This ring turns inside a lathe chuck and drives four jaws at once. Heights (mm) run forward from the plane of the pinion axes.

It runs on a 69.96 hub in a 127 cavity, pushed forward against a floor at 23.8. Behind it, a stop collar 80 across ends at 10.42; we want 0.08 of float.

Two opposed pinions at 45° and 225° drive it 5 to 1: 10 straight bevel teeth, module 2.5 and 4.25 thick at the heel, pressure angle 30°, faces from radius 42 to 62. Backlash 0.25. One tooth carries up to 15.4 kN.

The jaws' crescent teeth are 3.88 thick at 8 pitch, with tips at 20.5 and flank radii of 35 (outer) and 63 (inner). Jaw 1's stand at radii 16 to 64 in mid position; each next jaw's, anticlockwise, 2 further out. Travel is 10 in, 22 out, and a clockwise key closes. Two teeth a jaw must always bear.

Greased, some coolant. 3,000 a year.

The ring needs hard teeth on both faces and a tough core, so it is made of 20MnCr5: drop forged, machined, case-hardened and finished hard.

Five to one against 10 teeth gives 50 bevel teeth on the back. They are π × 2.5 − 4.25 − 0.25 = 3.35 mm thick at the heel.

On the front stands one spiral rib, 4 mm wide at 8 mm pitch. Its 4 mm groove leaves the jaw teeth 0.12 mm of play. The rib's middle runs from radius 38 to 60.5, or 2.8 turns, so at least two coils cross every jaw. It grows anticlockwise, which makes a clockwise key close the jaws.

The rib is 4 mm high. Its top bears on the cavity floor, and the jaw teeth clear its root by 0.7 mm. The back face lies at 10.5 mm, 0.08 from the collar. The outside is 126 mm, 0.5 mm clear of the cavity all round. Chamfers at the bore lead it onto the hub.

CAD program (FreeCAD, mm):

```python
"""Scroll."""

import FreeCAD as App
import Part
from FreeCAD import Vector
from math import acos, asin, atan, cos, hypot, pi, radians, sin, tan

EDGE = 0.5
CAVITY_FLOOR = 18.2
HUB_D = 70
PINION_ANGLES = (45, 225)
PINION_DEPTH = 42
SCROLL_D = 126
SCROLL_BACK = 10.5
SCROLL_FACE = PINION_DEPTH - CAVITY_FLOOR
PITCH, SPIRAL_W, SPIRAL_H, SPIRAL_START, SPIRAL_END = 8, 4, 4, 38, 60.5  # radii of the rib's middle
MODULE, PRESSURE_ANGLE, PINION_TEETH, SCROLL_TEETH = 2.5, 30, 10, 50  # straight bevel gears
PINION_TOOTH = 4.25
SCROLL_ADDENDUM, SCROLL_FLANK, SCROLL_DEDENDUM, BACKLASH = 2, 2.2, 2.75, 0.25
SCROLL_TOOTH = pi * MODULE - PINION_TOOTH - BACKLASH
CONE = MODULE / 2 * hypot(PINION_TEETH, SCROLL_TEETH)
SCROLL_PHASE = PINION_ANGLES[0] + 180 / SCROLL_TEETH  # its first gap; a tooth faces each pinion
TOE = 42
JOURNAL_START = 65
FIRST_TOOTH = 16
Z = Vector(0, 0, 1)


def polar(radius, angle):
    return Vector(radius * cos(radians(angle)), radius * sin(radians(angle)), 0)


def turned(*outline):
    """A solid of revolution about z, from its (radius, z) corners."""
    points = [Vector(r, 0, z) for r, z in outline]
    return Part.Face(Part.makePolygon(points + points[:1])).revolve(Vector(), Z, 360)


def cone_angle(teeth, height=0):
    """Half the angle of the cone that stands so high over a bevel gear's pitch cone at its heel."""
    return asin(teeth * MODULE / 2 / CONE) + atan(height / CONE)


def flank_ray(teeth, tooth, height, side):
    """The way from the apex along a tooth gap: on its flanks (side 1, -1), which are spherical involutes, or in its middle (0)."""
    pitch, cone = cone_angle(teeth), cone_angle(teeth, height)
    base = asin(sin(pitch) * cos(radians(PRESSURE_ANGLE)))
    at_pitch, here = [acos(cos(c) / cos(base)) / sin(base) - acos(tan(base) / tan(c)) if c > base else 0 for c in (pitch, cone)]
    turn = side * (pi / teeth - tooth / (teeth * MODULE) + here - at_pitch)
    return Vector(sin(cone) * cos(turn), sin(cone) * sin(turn), cos(cone))


def tooth_gap(teeth, tooth, addendum, flank, dedendum):
    """One gap of a straight bevel gear, with a round root."""
    middle = flank_ray(teeth, tooth, 0, 0)
    heights = [k / 7 * (addendum + flank + EDGE) - flank for k in range(8)]

    def corner(height, side, distance):
        """Where the ray meets the plane across the gap at that distance from the apex."""
        ray = flank_ray(teeth, tooth, height, side)
        return ray * (distance / ray.dot(middle))

    sections = []
    for distance in (TOE - 2, JOURNAL_START + EDGE):
        left, right = [[corner(h, side, distance) for h in heights] for side in (1, -1)]
        left_flank, right_flank = Part.BSplineCurve(), Part.BSplineCurve()
        left_flank.interpolate(left)
        right_flank.interpolate(right)
        top = Part.makePolygon([left[-1], corner(2 * addendum, 0, distance), right[-1]])
        root = Part.Arc(right[0], corner(-dedendum, 0, distance), left[0])
        sections.append(Part.Wire([left_flank.toShape(), *top.Edges, right_flank.toShape(), root.toShape()]))
    return Part.makeLoft(sections, True, True)


def spiral_point(radius, offset=0):
    """Where the rib's middle has that radius, moved outward by offset. It grows anticlockwise, so a clockwise key closes."""
    return polar(radius + offset, (radius - FIRST_TOOTH - PITCH / 2) / PITCH * 360)


def spiral(start, end, offset=0):
    """The Archimedean spiral between two radii, as three-point arcs of an eighth of a turn."""
    count = round(abs(end - start) / PITCH * 8)
    return [[spiral_point(start + (end - start) * (k + f) / count, offset) for f in (0, 0.5, 1)] for k in range(count)]


def rib_outline(half):
    """Arcs all round the spiral rib at that distance from its middle, clockwise, with round ends."""
    def end(radius, way):
        middle = spiral_point(radius)
        arm = middle * (-way * half / middle.Length)
        return [middle + App.Rotation(Z, -90 * k).multVec(arm) for k in range(3)]
    return [*spiral(SPIRAL_END, SPIRAL_START, half), end(SPIRAL_START, -1), *spiral(SPIRAL_START, SPIRAL_END, -half), end(SPIRAL_END, 1)]


rim, slope, floor = SCROLL_D / 2, tan(cone_angle(SCROLL_TEETH, SCROLL_ADDENDUM)), SCROLL_FACE - SPIRAL_H
gap = tooth_gap(SCROLL_TEETH, SCROLL_TOOTH, SCROLL_ADDENDUM, SCROLL_FLANK, SCROLL_DEDENDUM)
scroll = turned((HUB_D / 2, floor - EDGE), (HUB_D / 2 + EDGE, floor), (rim, floor), (rim, rim / slope), (TOE, TOE / slope), (TOE, SCROLL_BACK),
                (HUB_D / 2 + EDGE, SCROLL_BACK), (HUB_D / 2, SCROLL_BACK + EDGE))
scroll = scroll.cut([gap.rotated(Vector(), Z, SCROLL_PHASE + k * 360 / SCROLL_TEETH) for k in range(SCROLL_TEETH)])

outline = Part.Wire([Part.Arc(*arc).toShape() for arc in rib_outline(SPIRAL_W / 2)])
rib = Part.Face(outline).extrude(Vector(0, 0, SPIRAL_H)).translated(Vector(0, 0, floor))

result = scroll.fuse(rib).removeSplitter()
Part.show(result)
```
